A lengthwise member under one of the two guide rails of a travelling robot column.

- Heights are from the floor, lengths from the middle of the base, widths from its centreline.
- It rests on three cross walls, 9.5 mm thick, at -630, -55 and +435. Their shoulders are at height 219 and run at least from 75 to 145 out from the centreline.
- It carries a steel pad 25 wide and 1,280 long, centred lengthwise, with its underside at 269 and its middle 120 out. Pad and walls are S235 and are welded to it.
- Load: about 2,260 N down at the worst moment, from the column's weight and the arm's peak torque of 459 N m across rails 240 apart.
- The rail must stay straight to a few tenths of a millimetre under that load.
- Dry, under a cover. 200 needed each year.

The longest gap between walls is 575 mm, and the space between shoulders and pad is 50 mm high. Standard 50 x 50 x 4 box section fills it, so the only work is a square cut to 1,280 mm, the pad's own length.

Taken as simply supported with the whole load at mid-span, it bends by 0.18 mm at 34 MPa. The welded pad and the neighbouring span make it stiffer than that. A closed section also resists twisting when the load shifts across the rail.

S235 welds readily to walls and pad. I put no holes in it: the rail's threads belong in the pad, which can be ground and drilled after welding. A tapped beam would still carry the weld's distortion.

The model, in OpenSCAD:

```openscad
// Front beam. x = 0 is the middle of the base, y = 0 the beam's own middle, 120 out from the centreline, and z = 0 its underside, at height 219.

$fn = 96;

BEAM_L = 1280;
BEAM_W = 50;
BEAM_WALL = 4;

module rounded_square(w, r) {
    offset(r = r)
        square(w - 2 * r, center = true);
}

translate([0, 0, BEAM_W / 2])
    rotate([90, 0, 90])
        linear_extrude(height = BEAM_L, center = true)
            difference() {
                rounded_square(BEAM_W, 2 * BEAM_WALL);
                rounded_square(BEAM_W - 2 * BEAM_WALL, BEAM_WALL);
            }
```
